- Clamps the turning spindle of a wafer chuck to its fine-adjustment arm. Tightening must not scar the spindle, and once loosened the chuck turns freely by hand.
- It lies loose in a pocket of the arm: 10 wide, back wall 26 from the spindle's axis, back corners of radius 3, 8.8 deep. Heights are from the pocket's floor.
- Spindle: a stainless drum 39.94 across, inside the arm's 40 mm ring, from 0 to 9, where a turning disc begins.
- An M5 thumb screw comes through the back wall, pointing at the axis at height 4.5. Finger-tight at 0.5 N m it presses with 0.5 / (0.2 × 0.005) = 500 N.
- Sixty a year, used dry at 15 to 35 °C.

A screw tip straight on the drum would dent it at one spot, and the next setting would slip back into the dent. The shoe spreads the force. Its front is hollowed to the drum's own 39.94 diameter, so 500 N over 9.92 × 8.5 mm gives 5.9 MPa. Brass is softer than the stainless drum, so any wear falls on the shoe.

With friction of 0.15 on the shoe and on the arm's ring opposite, it holds about 2 × 0.15 × 500 × 0.020 = 3 N m.

It is only 0.08 narrower than its pocket. It can't turn with the screw, which would take the hollow face off the drum's curve. Height is 8.5, which keeps it 0.5 below the turning disc. It is 5.5 thick in the middle and has 0.5 of room behind it to back off.

The piece is milled from brass flat and tumbled.

The model, in FreeCAD:

```python
"""Lock shoe."""

import FreeCAD as App
import Part
from FreeCAD import Vector

GUIDE_H = 13
FOOT_H = 10
FLOOR_T = 8
FLOOR_Z = FOOT_H + FLOOR_T
X_CARRIAGE_T = 6
Y_CARRIAGE_T = 8
BEAM_H = 22
X_CARRIAGE_Z = FLOOR_Z + GUIDE_H
BEAM_Z = X_CARRIAGE_Z + X_CARRIAGE_T
Y_CARRIAGE_Z = BEAM_Z + BEAM_H + GUIDE_H
STAGE_Z = Y_CARRIAGE_Z + Y_CARRIAGE_T
ROTARY_H = 47
ROTARY_NECK = 44
LEVEL_GAP = 1
SPINDLE_COLLAR_T = 1
DRUM_D = 40
DRUM_H = 9
DRUM_PLAY = 0.06
POST_Z = STAGE_Z + LEVEL_GAP
SPINDLE_Z = POST_Z + ROTARY_H + SPINDLE_COLLAR_T  # underside of its drum
CARRIER_Z = SPINDLE_Z + DRUM_H
THETA_RING_H = CARRIER_Z - POST_Z - ROTARY_NECK - 0.2
SHOE_W = 10
SHOE_BACK = 25.5
SHOE_FLOOR = 4
SHOE_R = 3

width = SHOE_W - 0.08
height = THETA_RING_H - SHOE_FLOOR - 0.3

shoe = Part.makeBox(width, SHOE_BACK, height, Vector(-width / 2, -SHOE_BACK, 0))
upright = [e for e in shoe.Edges if e.BoundBox.ZLength > height / 2]
shoe = shoe.makeFillet(SHOE_R, upright)
shoe = shoe.cut(Part.makeCylinder((DRUM_D - DRUM_PLAY) / 2, THETA_RING_H))

result = shoe
Part.show(result)
```
